The hull is the middle shell of a 194 g folding quadcopter, used outdoors, and 100,000 are needed a year. In mm from the middle plane, with y aft and z above ground, a cover meets it at z 46 (screws ±22, -46 and ±5.5, 40.5) and a belly shell at z 24.4, rising to 36.5 at the nose (±12.5, -30 and ±11.7, 39); arms lifting 0.86 N at 79 mm swing 110° about ±25.5, -28 under z 45.9 and ±23, 34 under z 24.3, each held by a leaf 18 long, 6.85 inboard of its hinge. A pack of 32.2 x 15.5 x 63, which narrows by 0.6° a side toward the nose, slides in at y 46, centred at z 33.55, onto contacts screwed at ±9.5, -20.1; a camera unit hangs from z 36.5 at ±12.4, -43.6, a circuit board floats at z 48 over ±11.5, -33 and ±7, 33.5, and the nose holds two lamp lenses 15.4 wide and a 15 mm square receiver.

One piece has to place arms, pack and camera, so I mould most of their seats into it, in ABS with walls of about 1.2 mm, and up to 1.55 mm beside the pack.

The mould opens straight up and down, without slides. The pack's ledges would be trapped under the roof, so the roof has windows above them, through which the upper half of the mould reaches.

The pack should slide easily yet meet its contacts. Skids and side rails follow its taper, with 0.1 mm of play below, 0.15 above and 0.2 at each side, and the front rails flare toward the mouth to catch it.

Front hinge posts stand on the nose's deck and rear ones hang from shoulders 2.2 mm thick. The front edge of each front arm's slot is its open stop, and a web ties that edge to the cover's screw well. Pairs of slotted jambs hold the leaves. A fence 11 mm high keeps the rear motors' wires away from the pack.

CAD program (build123d, mm):

```python
"""Hull."""

import math
from functools import cache
from build123d import *

WALL, THIN, DRAFT = 1.2, 1.0, 0.6  # hull walls, all other walls, least draft
LEAD_IN = 0.3
PLAY = 0.2  # on diameter, in moulded running fits
PILOT_D, PILOT_DEPTH, CLEAR_D = 1.35, 5.5, 1.9
BOSS_D, WELL_D, SPIGOT = 3.6, 3.6, 0.8  # a boss's tip enters the top of its screw well by SPIGOT
JOINT = 24.4
SHELF = 36.5
ROOF = 41.5
SEAM = 46
LEDGE, DECK = JOINT + WALL, SHELF + WALL
HALF, WAIST = 20.5, -9
TRUNK_WALL = 1.32  # in from the outline at the belly's seam; draft thins the wall toward the top
NOSE = [(12.4, -75.4, 8), (30.5, -57.3, 5), (32.5, -20, 2)]
CHIN = [(11, -70.4, 8), (29.5, -53.4, 5), (31.9, -20.2, 2)]  # the nose's underside
TAIL = [(HALF, 37, 30), (18.4, 50, 3), (9, 55, 15)]
WING = [(17.1, 25.2, 0), (28.6, 30.1, 4), (28.4, 38.5, 8), (25.3, 45.5, 12), (19.8, 54, 1), (17.1, 54, 0)]
WING_EDGE = 1.2
WING_BLEND = 2
INTAKE_W, INTAKE_Z = 17, 43
BAY_FRONT, BAY_MOUTH, MOUTH_HALF = -17.3, 46, 17.1
TRUNK_FRONT, SEAM_SLANT = -21.5, 6
LEDGES, LEDGE_X = [(-2, 10), (17.1, BAY_MOUTH)], 9.7  # the pack slides on these; the roof is open above them
SKID_X, ROOF_SKID_X, BAY_PLAY = (11.5, 14), (7.9, 8.9), (0.1, 0.15, 0.2)  # skids and rails follow the pack's taper; play below, above and beside it
RAILS, RAIL_T, RAIL_H, RAIL_FLARE = [(-2, 3), (24.5, 43)], 1.25, 5.5, (1.35, 6)  # the front rail flares out toward the mouth
RAIL_TIES, CORBEL_FROM = (0, 29), 41.5  # ribs from rail to wall; the corbel backs the ledge as far as the mouth
WIRE_SLOT = (17.4, HALF - 1.6, 19.5, 23.2)  # x from, x to, y from, y to: a rear motor's wires come up through the ledge here
FENCE, FENCE_H = (18.2, 26), 11  # y from and to; the rear rail runs on as a fence round the slot, which keeps those wires out of the pack's way
LEAD_SLOT = (17, 13, -30)  # width, length, y
COVER_SCREWS = [(22, -46, SHELF, 44.5), (5.5, 40.5, ROOF, 48.5)]  # x, y, the well's mouth and top
GNSS_W = 15
GNSS_Y = -60.5
BELLY_SCREWS = [(12.5, -30, SHELF, 22), (11.7, 39, JOINT, 18.5)]  # x, y, the boss's root and tip
WING_T = 2.2
FRONT_HINGE, REAR_HINGE = (25.5, -28), (23, 34)
SWEEP, FOLD = 23, 110
ARM_W = 8.5
ARM_H = 8
FRONT_ARM_Z, REAR_ARM_Z = SEAM - 0.1, JOINT - 0.1  # each eye runs on a raised seat of the shell above it
EYE_R, POST_D, SLEEVE_D = 5.6, 4.2, 6.5
EYE_Y = EYE_R - ARM_W / 2  # the eye is flush with the beam's outer side
POST_TIP_D = POST_D - 2 * ARM_H * math.tan(math.radians(DRAFT))
FRONT_STEP, FRONT_POST_TIP, REAR_SILL = DECK + 1.5, 44.5, REAR_ARM_Z - ARM_H - 0.2  # an O-ring under each arm's eye lies on the step or, at the rear, on the belly shell's sill
STOP_FROM = 4
STOP_PEG_D = 2
NOSE_AT = 6.85
LEAF_L, LEAF_SPAN, LEAF_H, LEAF_T = 18, 16, 4.5, 0.9  # the leaf only guides its nose: it lies straight at both stops
LEAF_PLAY = (0.3, 0.2)
FRONT_LEAF_Z, REAR_LEAF_Z = FRONT_ARM_Z - 0.2 - LEAF_H, JOINT - LEAF_H  # their lower edges
TILT_Y = -61
PEG_D = 1.6
BRACKET_MOUNT = (12.4, 17.4)
BRACKET_PEG = (5, 15)
LAMP_AT = ((NOSE[0][0] + NOSE[1][0]) / 2, (NOSE[0][1] + NOSE[1][1]) / 2)
LAMP_TURN = math.degrees(math.atan2(NOSE[1][1] - NOSE[0][1], NOSE[1][0] - NOSE[0][0]))
LAMP_W = 13
LAMP_SILL = 41.5
LENS_W = 15.4
LENS_H = 5.4
LENS_BACK = 4.4
PACK_W = 32.2
PACK_H = 15.5
PACK_Z = LEDGE + 0.2 + PACK_H / 2
CONTACT_SCREW = (9.5, -20.1)
FLIGHT_Z = 48
FLIGHT_SCREWS = [(11.5, -33), (7, 33.5)]
DAMPER_D = 4.8
DAMPER_ROOM = 1.7
FLIGHT_BOSS = FLIGHT_Z - DAMPER_ROOM


def both(corners):
    """The left half's corners, and the right half's."""
    return [*corners, *[(-x, *rest) for x, *rest in reversed(corners)]]


def plan(corners, inset=0):
    """A face within corners (x, y, radius), drawn in all round by inset."""
    if inset:
        points = [Vector(x, y) for x, y, _ in corners]
        inward = [Vector(0, 0, 1).cross((b - a).normalized()) for a, b in zip(points, points[1:] + points[:1])]
        moved = [p + (m + n) * (inset / (1 + m.dot(n))) for p, m, n in zip(points, inward[-1:] + inward, inward)]
        corners = [(p.X, p.Y, r and max(r - inset * math.copysign(1, m.cross(n).Z), 0.3)) for p, m, n, (_, _, r) in zip(moved, inward[-1:] + inward, inward, corners)]
    with BuildSketch() as sketch:
        Polygon(*[c[:2] for c in corners], align=None)
        for x, y, radius in corners:
            if radius:
                fillet(sketch.vertices().sort_by_distance((x, y, 0))[0], radius)
    return sketch.sketch


def oblong(x0, x1, y0, y1, radius=0):
    return plan([(x0, y0, radius), (x1, y0, radius), (x1, y1, radius), (x0, y1, radius)])


def drafted(face, wide, narrow, draft=DRAFT):
    """A solid that has the face's size at height wide, and draws in toward height narrow."""
    with BuildPart() as solid:
        extrude(face, amount=abs(narrow - wide), taper=draft)
    return solid.part.moved(Location((0, 0, wide))) if narrow > wide else solid.part.mirror(Plane.XY.offset(wide / 2))


def blend(lower, z0, upper, z1):
    """Straight walls from one face to another."""
    with BuildPart() as solid:
        loft([lower.moved(Location((0, 0, z0))).face(), upper.moved(Location((0, 0, z1))).face()], ruled=True)
    return solid.part


def rib(x0, x1, y0, y1, root, tip):
    return drafted(oblong(*sorted((x0, x1)), y0, y1), root, tip)


def web(start, end, root, tip, beyond=0):
    """A rib from one point of the plan to another, or so far beyond it; it is a thin wall thick at its tip."""
    run = Vector(end) - Vector(start)
    half = THIN / 2 + abs(tip - root) * math.tan(math.radians(DRAFT))
    return rib(0, run.length + beyond, -half, half, root, tip).moved(Location(start, math.degrees(math.atan2(run.Y, run.X))))


def slab(x0, x1, y0, y1, z0, z1):
    return Solid.make_box(x1 - x0, y1 - y0, z1 - z0, Plane((x0, y0, z0)))


def rod(d, z0, z1, at=(0, 0), d1=None):
    """An upright cylinder, or a cone that ends in d1."""
    base = Plane((*at, z0), z_dir=(0, 0, z1 - z0))
    return Solid.make_cone(d / 2, d1 / 2, abs(z1 - z0), base) if d1 else Solid.make_cylinder(d / 2, abs(z1 - z0), base)


def peg(d, root, tip, at=(0, 0), draft=DRAFT):
    """A drafted pin that is d across at its tip."""
    return rod(d + 2 * abs(tip - root) * math.tan(math.radians(draft)), root, tip, at, d)


def across(face, x0, x1):
    """A side view (y, z) drawn out along x."""
    return Solid.extrude((Plane.YZ.offset(x0) * face).face(), (x1 - x0, 0, 0))


def pilot(mouth, way, at=(0, 0), d=PILOT_D, depth=PILOT_DEPTH, lead=LEAD_IN):
    """The drafted hole for a thread-forming screw, d across half way down, with its lead-in; way is +1 upward."""
    bottom = d - depth * math.tan(math.radians(DRAFT))
    return [peg(bottom, mouth, mouth + way * depth, at), rod(d + 2 * lead, mouth, mouth + way * lead, at, bottom)]


def well(mouth, top, at, socket=0):
    """What is cored out of a screw well that opens downward: room for head and driver, the screw's hole, and a socket for the boss."""
    return [peg(WELL_D, mouth, top - WALL, at), rod(CLEAR_D, mouth, top, at), *([rod(BOSS_D + PLAY, top, top + socket, at)] if socket else [])]


def well_wall(root, top, at):
    return peg(WELL_D + 2 * THIN + PLAY, root, top, at)


LAMP = Location((*LAMP_AT, 0), LAMP_TURN)  # x along the face, y inward


def nose_body(wall=0, bottom=SHELF):
    share = (bottom - SHELF) / (SEAM - SHELF)
    chin = [(a + (x - a) * share, b + (y - b) * share, r) for (a, b, r), (x, y, _) in zip(CHIN, NOSE)]
    return blend(plan(both([*chin, (HALF - 0.3, WAIST, 0)]), wall), bottom, plan(both([*NOSE, (HALF - 0.2, WAIST, 0)]), wall), SEAM)


def trunk_plan(inset=0, y0=TRUNK_FRONT, y1=60, x0=-HALF):
    """The trunk's outline at the belly's seam, or a part of it."""
    with BuildSketch() as sketch:
        add(plan(both([(HALF, TRUNK_FRONT - 10, 0), *TAIL]), inset))
        add(oblong(x0, HALF + 1, y0, y1), mode=Mode.INTERSECT)
    return sketch.sketch


def under_seam(x0, x1):
    """All below the seam between hull and belly, which rises at the waist to the nose's underside."""
    return across(plan([(-80, -5, 0), (70, -5, 0), (70, JOINT, 0), (WAIST + SEAM_SLANT, JOINT, 0), (WAIST, SHELF, 0), (-80, SHELF, 0)]), x0, x1)


def bay():
    """The room that the pack slides into, and its mouth."""
    return [drafted(trunk_plan(1.55, BAY_FRONT, BAY_MOUTH), JOINT, ROOF), rib(-MOUTH_HALF, MOUTH_HALF, BAY_MOUTH - 2, 62, JOINT, ROOF)]


def roof_windows():
    """The openings over the left ledges, through which the mould forms them."""
    return [drafted(trunk_plan(TRUNK_WALL, y0 - 0.3, y1 + 0.3, LEDGE_X - 0.3), SEAM, LEDGE) for y0, y1 in LEDGES]


def wing():
    """The hull's shoulder over a rear hinge. Its edge is rounded, and it blends into the trunk's wall."""
    with BuildPart() as cove:
        add([drafted(trunk_plan(0.05), JOINT, ROOF), slab(-2 * HALF, 2 * HALF, TRUNK_FRONT, 70, JOINT, JOINT + WING_T)])
        foot = cove.faces().filter_by(Plane.XY).filter_by_position(Axis.Z, JOINT + 1, JOINT + WING_T + 0.1).edges()
        fillet([e for e in foot if 0 < e.center().X < HALF and WAIST < e.center().Y < 60], WING_BLEND)
        add(drafted(trunk_plan(WALL / 2), JOINT, ROOF), mode=Mode.SUBTRACT)
        add(drafted(plan(WING, WING_EDGE + 0.1), JOINT + THIN, JOINT + WING_T + WING_BLEND + 0.2, 10), mode=Mode.INTERSECT)
    with BuildPart() as shoulder:
        extrude(plan(WING).moved(Location((0, 0, JOINT))), amount=WING_T)
        fillet([e for e in shoulder.faces().sort_by(Axis.Z)[-1].edges() if e.center().X > HALF and e.center().Y < WING[-1][1] - 0.1], WING_EDGE)
        add(cove.part)
    return shoulder.part


def arm_side(hinge, turn, out=(0, 30), behind=0.02):
    """Points behind the flush side of an open left arm, so far out from its hinge; turn is -1 at the front."""
    along = Vector(1, 0).rotate(Axis.Z, turn * SWEEP)
    start = Vector(hinge) + along.rotate(Axis.Z, turn * 90) * (EYE_R + behind)
    return [tuple(start + along * length) for length in out]


STOP_PEG = arm_side(REAR_HINGE, 1, [STOP_FROM + 0.7], 1.7)[0][:2]  # it ties the top of the rear arm's stop to the hull's wing


def front_arm_slot():
    """Its front edge is the open arm's stop."""
    root, tip = arm_side(FRONT_HINGE, -1)
    grow = (SEAM + 1 - DECK) * math.tan(math.radians(DRAFT))
    return drafted(plan([root, tip, (tip[0], 0, 0), (0, 0, 0), (0, root[1], 0)], -grow), SEAM + 1, DECK)


def nose_notches():
    """The left lamp's window and the air intake."""
    return [rib(-LAMP_W / 2, LAMP_W / 2, -1, LENS_BACK, SEAM, LAMP_SILL).moved(LAMP), slab(-INTAKE_W / 2, INTAKE_W / 2, NOSE[0][1] - 1, NOSE[0][1] + 4, INTAKE_Z, SEAM)]


def detent_jambs(hinge, root, tip):
    """The two jambs in which a detent leaf stands, and its slot."""
    (x, y), way = hinge, math.copysign(1, tip - root)
    back, front = x - NOSE_AT - LEAF_T - LEAF_PLAY[0], x - NOSE_AT + LEAF_PLAY[1]
    jambs = [rib(back - 1.1, front + 1.1, y0, y0 + 2.2, root, tip) for y0 in (y + LEAF_SPAN / 2, y - LEAF_SPAN / 2 - 2.2)]
    return jambs, slab(back, front, y - (LEAF_L + PLAY) / 2, y + (LEAF_L + PLAY) / 2, *sorted((tip - way * LEAF_H, tip + way)))


def post(hinge, root, tip):
    short = tip - math.copysign(0.2, tip - root)
    return [peg(POST_TIP_D, root, short, hinge), rod(POST_TIP_D, short, tip, hinge, POST_TIP_D - 0.3)]


def pack_guides():
    """Skids on the left ledges and under the roof, and the rails beside the pack: they lead its nose to the contacts within 0.4."""
    taper = lambda y: (BAY_MOUTH - y) * math.tan(math.radians(DRAFT))
    low, high, side = (lambda y: PACK_Z - PACK_H / 2 - BAY_PLAY[0] + taper(y)), (lambda y: PACK_Z + PACK_H / 2 + BAY_PLAY[1] - taper(y)), (lambda y: PACK_W / 2 + BAY_PLAY[2] - taper(y))
    skids = [across(plan([(y0, LEDGE, 0), (y1, LEDGE, 0), (y1 - 3, low(y1 - 3), 0), (y0, low(y0), 0)]), *SKID_X) for y0, y1 in LEDGES]
    skids.append(across(plan([(BAY_FRONT, high(BAY_FRONT), 0), (BAY_MOUTH - 3, high(BAY_MOUTH - 3), 0), (BAY_MOUTH, ROOF, 0), (BAY_FRONT, ROOF, 0)]), *ROOF_SKID_X))
    front, rear = ([(side(y), y) for y in ends] for ends in RAILS)
    front.append((front[-1][0] + RAIL_FLARE[0], front[-1][1] + RAIL_FLARE[1]))
    rails = [drafted(plan([*[(x + RAIL_T, y, 0) for x, y in face], *[(x, y, 0) for x, y in reversed(face)]]), LEDGE, LEDGE + RAIL_H) for face in (front, rear)]
    ties = [rib(x + RAIL_T / 2, HALF - 1.2, y - RAIL_T / 2, y + RAIL_T / 2, LEDGE, LEDGE + RAIL_H) for x, y in (*[(side(y), y) for y in RAIL_TIES], (front[-1][0], front[-1][1] - RAIL_T / 2 - 0.05))]
    (x0, y0), (x1, y1) = [(side(y), y) for y in FENCE]
    fence = plan([(x0, y0, 0), (HALF - 1, y0, 0), (HALF - 1, y0 + RAIL_T, 0), (side(y0 + RAIL_T) + RAIL_T, y0 + RAIL_T, 0), (x1 + RAIL_T, y1, 0), (x1, y1, 0)])
    return [*skids, *rails, *ties, drafted(fence, LEDGE, LEDGE + FENCE_H), rib(side(BAY_MOUTH), HALF - 2.1, CORBEL_FROM, BAY_MOUTH, LEDGE, PACK_Z)]


@cache
def make_hull():
    with BuildPart() as nose_room:
        add(nose_body(WALL + 0.1, DECK))
        for x0 in (LAMP_W / 2, -LAMP_W / 2 - 2.5):  # jambs of the lens
            add(rib(x0, x0 + 2.5, 0.5, LENS_BACK + 1.2, DECK, SEAM).moved(LAMP), mode=Mode.SUBTRACT)
    with BuildPart() as stop_web:  # it ties the front arm's stop to the cover's screw
        inner, middle, outer = arm_side(FRONT_HINGE, -1, (STOP_FROM, STOP_FROM + 1.2, 12), 0.8)
        add([web(inner, outer, DECK, FRONT_ARM_Z - 0.6), web(middle, (*COVER_SCREWS[0][:2], 0), DECK, FRONT_ARM_Z - 0.6)])
        add(nose_body(WALL / 2), mode=Mode.INTERSECT)
    with BuildPart() as trunk:
        add(drafted(trunk_plan(), JOINT, SEAM))
        add(under_seam(-30, 30), mode=Mode.SUBTRACT)
        add(drafted(trunk_plan(TRUNK_WALL, TRUNK_FRONT - 1), SEAM, ROOF + WALL), mode=Mode.SUBTRACT)
        add(drafted(trunk_plan(TRUNK_WALL, TRUNK_FRONT - 1, BAY_FRONT - WALL), SEAM, DECK), mode=Mode.SUBTRACT)
    with BuildPart() as hull:
        add(nose_body())
        add([nose_room.part, front_arm_slot(), *nose_notches()], mode=Mode.SUBTRACT)
        add(slab(-(LENS_W + PLAY) / 2, (LENS_W + PLAY) / 2, LENS_BACK - WALL - 0.15, LENS_BACK, SEAM - LENS_H, SEAM).moved(LAMP), mode=Mode.SUBTRACT)
        add(trunk.part)
        add(bay(), mode=Mode.SUBTRACT)

        # wing over the rear hinge; ledges and guides of the pack
        add(wing())
        for y0, y1 in LEDGES:
            extrude(trunk_plan(0.6, y0, y1, LEDGE_X).moved(Location((0, 0, JOINT))), amount=WALL)
        add(roof_windows(), mode=Mode.SUBTRACT)
        add(slab(*WIRE_SLOT, JOINT, LEDGE), mode=Mode.SUBTRACT)
        add(pack_guides())

        # hinges, and the pad that a folded front arm meets
        pad_y = FRONT_HINGE[1] + 14
        pad_x = FRONT_HINGE[0] - (ARM_W / 2 - EYE_Y) + 14 * math.tan(math.radians(90 + SWEEP - FOLD)) - 0.03
        add(rib(HALF - 1, pad_x, pad_y - 0.6, pad_y + 0.6, DECK, SEAM - 2))
        add([rod(SLEEVE_D, DECK, FRONT_STEP, FRONT_HINGE), *post(FRONT_HINGE, FRONT_STEP, FRONT_POST_TIP)])
        add([rod(WELL_D, SHELF, FRONT_STEP - WALL, FRONT_HINGE), peg(CLEAR_D, FRONT_POST_TIP, FRONT_STEP - WALL, FRONT_HINGE)], mode=Mode.SUBTRACT)
        add([rod(2 * EYE_R - 1, JOINT, REAR_ARM_Z, REAR_HINGE), *post(REAR_HINGE, JOINT, REAR_SILL - SPIGOT)])
        add([*pilot(REAR_SILL - SPIGOT, 1, REAR_HINGE, depth=8), rod(STOP_PEG_D + PLAY, JOINT, JOINT + THIN + 0.1, STOP_PEG)], mode=Mode.SUBTRACT)
        for jambs, slot in (detent_jambs(FRONT_HINGE, DECK, FRONT_LEAF_Z + LEAF_H), detent_jambs(REAR_HINGE, JOINT, REAR_LEAF_Z)):
            add(jambs)
            add(slot, mode=Mode.SUBTRACT)
        add(stop_web.part)

        # screw wells, bosses and ways for the leads
        for x, y, mouth, top in COVER_SCREWS:
            add(well_wall(mouth + WALL, top + SPIGOT, (x, y)))
            add(well(mouth, top, (x, y), SPIGOT), mode=Mode.SUBTRACT)
        for x, y, root, tip in BELLY_SCREWS:
            add(peg(BOSS_D, root, tip, (x, y)))
            add(pilot(tip, 1, (x, y)), mode=Mode.SUBTRACT)
        for at, root in zip(FLIGHT_SCREWS, (DECK, ROOF + WALL)):
            add(peg(DAMPER_D - 0.5, root, FLIGHT_BOSS, at))
            add(pilot(FLIGHT_BOSS, -1, at, lead=LEAD_IN / 2), mode=Mode.SUBTRACT)
        add(peg(BOSS_D, DECK, ROOF + WALL, CONTACT_SCREW))
        add(pilot(SHELF, 1, CONTACT_SCREW, depth=5.2), mode=Mode.SUBTRACT)
        for (x, y), d in ((BRACKET_MOUNT, CLEAR_D), (BRACKET_PEG, PEG_D + PLAY)):
            add(rod(d, SHELF, DECK, (x, y + TILT_Y)), mode=Mode.SUBTRACT)
        fence = (GNSS_W + 2 * PLAY) / 2  # it locates the satellite receiver
        add([rib(fence, fence + 1.1, GNSS_Y - 5, GNSS_Y + 5, DECK, DECK + 1.2), rib(3.5, 7, GNSS_Y + fence, GNSS_Y + fence + 1.1, DECK, DECK + 1.2)])
        with BuildSketch(Plane.XY.offset(SHELF)):
            with Locations((0, LEAD_SLOT[2])):
                RectangleRounded(*LEAD_SLOT[:2], 2)
        extrude(amount=WALL, mode=Mode.SUBTRACT)
        with BuildSketch(Plane.XY.offset(ROOF)):  # air holes over the pack
            with Locations((0, 7)), GridLocations(9, 11, 2, 4):
                Circle(2.75)
        extrude(amount=WALL, mode=Mode.SUBTRACT)

        split(bisect_by=Plane.YZ, keep=Keep.TOP)
        mirror(about=Plane.YZ)
    return hull.part


result = make_hull()
```
